The last intermediate gear of a micro servo runs at 240 rpm on a fixed, greased 1.5 mm steel pin and carries 0.13 N m at stall, often with shocks from a hard landing. It stands on the 3 mm end face of another gear on the same pin, which is the datum, and has a flat plastic thrust face above it at 5.0. The driver lies 5.35 mm to one side, with 9 teeth of module 0.23, shift +0.3 and a 2.64 mm tip circle, from −0.3 to 1.6; the driven wheel lies 6.3 mm to the other side, with 28 teeth of module 0.35, shift −0.87 and a 9.8 mm tip circle, from 1.8 to 4.8; all teeth are at 25°, and the volume is 50,000 a year.

The small pinion's teeth settle this part. At stall they pass 80 N, which over 2.95 mm of shared face is 80 / (2.95 × 0.35) = 77 MPa, or about 320 MPa at the root with form and notch. That calls for case-hardened steel.

The wheel has 38 teeth and is 1.5 mm wide, so it ends 0.3 mm under the driven wheel. The pinion has 9 teeth and goes on for 3.25 mm, to cover nearly all of that wheel's face. The two sit face to face, with no room for a hob to run out, so they are moulded in metal as one piece.

A 1.515 mm bore runs through the full 4.85 mm, which keeps the gear upright although its two loads act at different heights. Under the pinion's roots 0.54 mm of steel remains. A nose on top, 2.5 mm across and 0.1 high, lies inside the roots, so the teeth never rub on the plastic.

CAD program (CadQuery, mm):

```python
"""Third gear. The nose on top of the long pinion takes the end thrust."""

import math
import cadquery as cq

ROOM = 0.1


class Gear:
    def __init__(self, module, teeth, shift, tip_d, form_d, width, pressure_angle=25):
        self.module = module
        self.teeth = teeth
        self.shift = shift
        self.tip_d = tip_d
        self.form_d = form_d
        self.width = width
        self.pressure_angle = pressure_angle


THIRD_WHEEL = Gear(0.23, 38, -0.6, 8.94, 8.16, 1.5)
THIRD_PINION = Gear(0.35, 9, 0.4, 4.07, 2.87, 3.25)
BACKLASH = 0.015
THIRD_NOSE_D = 2.5
THIRD_NOSE_H = 0.1
BORE_PLAY = 0.015
MIDDLE_PIN_D = 1.5


def level(z):
    return cq.Workplane("XY", origin=(0, 0, z))


def polar(radius, angle):
    return radius * math.cos(angle), radius * math.sin(angle)


def toothed(gear, z):
    """The outline of an involute gear with fully rounded roots, with a tooth on +x."""
    alpha, pitch = math.radians(gear.pressure_angle), math.tau / gear.teeth
    pitch_r, form_r, tip_r = gear.module * gear.teeth / 2, gear.form_d / 2, gear.tip_d / 2
    base_r = pitch_r * math.cos(alpha)
    thickness = gear.module * (math.pi / 2 + 2 * gear.shift * math.tan(alpha)) - BACKLASH

    def roll(r):
        return math.acos(min(base_r / r, 1))

    def half_angle(r):
        return thickness / (2 * pitch_r) + math.tan(alpha) - alpha - math.tan(roll(r)) + roll(r)

    # The round of the root touches both flanks at form_r
    half_gap = pitch / 2 - half_angle(form_r)
    root_r = form_r * (math.cos(roll(form_r)) - math.sin(half_gap)) / math.cos(roll(form_r) + half_gap)
    start_r = max(base_r, form_r)
    radii = [form_r, *(start_r + (tip_r - start_r) * (k / 5) ** 1.5 for k in range(1, 6))]
    outline = level(z).moveTo(*polar(form_r, -half_angle(form_r)))
    for middle in (k * pitch for k in range(gear.teeth)):
        rising, falling = ([polar(r, middle + side * half_angle(r)) for r in radii] for side in (-1, 1))
        outline = (
            outline.spline(rising[1:], includeCurrent=True)
            .threePointArc(polar(tip_r, middle), falling[-1])
            .spline(falling[-2::-1], includeCurrent=True)
            .threePointArc(polar(root_r, middle + pitch / 2), polar(form_r, middle + pitch - half_angle(form_r)))
        )
    return outline.close()


def bore(d, start_z, end_z):
    """A gear's bore, chamfered at both ends."""
    r = d / 2
    return (
        cq.Workplane("XZ")
        .polyline([(0, start_z), (r + ROOM, start_z), (r, start_z + ROOM), (r, end_z - ROOM), (r + ROOM, end_z), (0, end_z)])
        .close()
        .revolve(360, (0, 0, 0), (0, 1, 0))
    )


wheel = toothed(THIRD_WHEEL, 0).extrude(THIRD_WHEEL.width)
pinion = toothed(THIRD_PINION, THIRD_WHEEL.width).extrude(THIRD_PINION.width)
nose = level(THIRD_WHEEL.width + THIRD_PINION.width).circle(THIRD_NOSE_D / 2).extrude(THIRD_NOSE_H)

result = (
    wheel.union(pinion)
    .union(nose)
    .cut(bore(MIDDLE_PIN_D + BORE_PLAY, 0, THIRD_WHEEL.width + THIRD_PINION.width + THIRD_NOSE_H))
)
```
